In the first station of a roll former, flat strip is gripped and drawn in before any bending. This is the lower of the two rolls.

- Strip: 110 mm wide, 0.3 to 0.8 mm thick, galvanised or painted. Its underside runs 72 mm above the roll's axis.
- Upper roll: plain, 103.4 mm in diameter, 130 mm wide, its axis 124 mm above. On the thinnest strip the gap is 0.3 mm.
- Shaft: 55 mm, with a key 16 mm wide and 70 mm long that stands 4 mm proud.
- The roll fills 130 mm between two spacers.
- Load: 5 kN between the rolls, and up to 100 N m before the strip slips.
- The rolls must not touch each other beside the strip.
- It must not mark the paint.
- 40 a year.

Nothing is bent here, so the working face is a plain cylinder. The strip's level fixes it at 144 mm in diameter.

It stays full for 57.8 mm on each side of the middle, 2.8 mm past the strip's edge. Then it drops by 0.5 mm in radius. On the thinnest strip the rims are thus 0.8 mm apart, and the full face just beside the strip is 0.3 mm from the upper roll. The load pushes the two shafts apart, so a shaft that gives does not bring steel onto steel.

The roll is turned from C45, hardened, ground and chromed, for a smooth, hard face against zinc and paint. The keyway reaches 4.3 mm beyond the bore, 0.3 mm clear of the key, and its corners are rounded to 0.5 mm because the part is hardened. Chamfers of 1 mm lead the bore over the shaft and break the outer edges.

CAD program (CadQuery, mm):

```python
"""Lower roll 1."""

import math
import cadquery as cq

STRIP_MAX = 0.8
CROWN_HALF, WEB_L, FLANGE_L, BEND_R, WEB_ANGLE = 8, 29.5, 11, 2, 75
CROWN_D = 144  # the working face
RIM_RELIEF = 0.5  # of the lower rolls, outside the strip's edge
SHAFT_D = 55
LEAD_IN = 1
ROLL_KEY = (16, 10, 70, 6, 4.3)
KEYWAY_R = 0.5

width = 130
neutral = BEND_R + STRIP_MAX / 2
web_l = WEB_L + neutral * math.radians(WEB_ANGLE)
flange_l = FLANGE_L + neutral * math.radians(WEB_ANGLE) + 3
edge = CROWN_HALF + web_l + flange_l
rim = CROWN_D / 2 - RIM_RELIEF
bore = SHAFT_D / 2

side = [
    (CROWN_D / 2, edge),
    (rim, edge + 1),
    (rim, width / 2 - 1),
    (rim - 1, width / 2),
    (bore + LEAD_IN, width / 2),
    (bore, width / 2 - LEAD_IN),
]
roll = (
    cq.Workplane("XZ")
    .polyline(side + [(r, -z) for r, z in side[::-1]])
    .close()
    .revolve(360, (0, 0, 0), (0, 1, 0))
)

keyway = (
    cq.Workplane("XY")
    .box(bore + ROLL_KEY[4], ROLL_KEY[0], width, centered=(False, True, True))
    .edges("|Z and >X")
    .fillet(KEYWAY_R)
)

result = roll.cut(keyway)
```
